Both toothed pulleys of a belt slide need a guide at each end to stop the 30 mm belt from wandering off, which makes four guides a slide and 2,400 a year. Each sits on a spigot 35.5 mm in diameter and 2 mm long, against a toothed face 41.8 mm across; the belt's back runs at 45 mm diameter, and the tightest housing round the pulley is 52 mm across. The belt only brushes the guide sideways, at up to 600 rpm, and must not catch its edge when it runs in.

Side forces are small, so a thin ring of 6061-T6 will do. It is turned from tube and parted off; the tube saves drilling out a 35 mm core.

The outside diameter is 49 mm. That stands 2 mm above the belt's back and leaves 1.5 mm to the housing. From 43 mm outward the inner face falls away by 0.6 mm, so an approaching belt edge meets a slope instead of a corner.

The ring is 1.5 mm thick on a 2 mm spigot, and the remaining 0.5 mm of the spigot's rim is staked over to hold it. A bore of 35.55 mm slips on freely, and a 0.4 mm chamfer on the toothed side clears the corner at the spigot's root.

The part in CadQuery (millimetres):

```python
"""Pulley flange."""

import cadquery as cq

LEAD_IN = 0.4  # chamfer of the bore, on the toothed side
FLANGE_D, FLANGE_T, FLANGE_BORE, FLANGE_FLARE, FLANGE_FLARE_D = 49, 1.5, 35.55, 0.6, 43

# corners (radius, z), revolved about Z
flange = (
    cq.Workplane("XZ")
    .polyline([
        (FLANGE_BORE / 2, -LEAD_IN),
        (FLANGE_BORE / 2 + LEAD_IN, 0),
        (FLANGE_FLARE_D / 2, 0),
        (FLANGE_D / 2, -FLANGE_FLARE),
        (FLANGE_D / 2, -FLANGE_T),
        (FLANGE_BORE / 2, -FLANGE_T),
    ])
    .close()
    .revolve(360, (0, 0, 0), (0, 1, 0))
)

result = flange
```
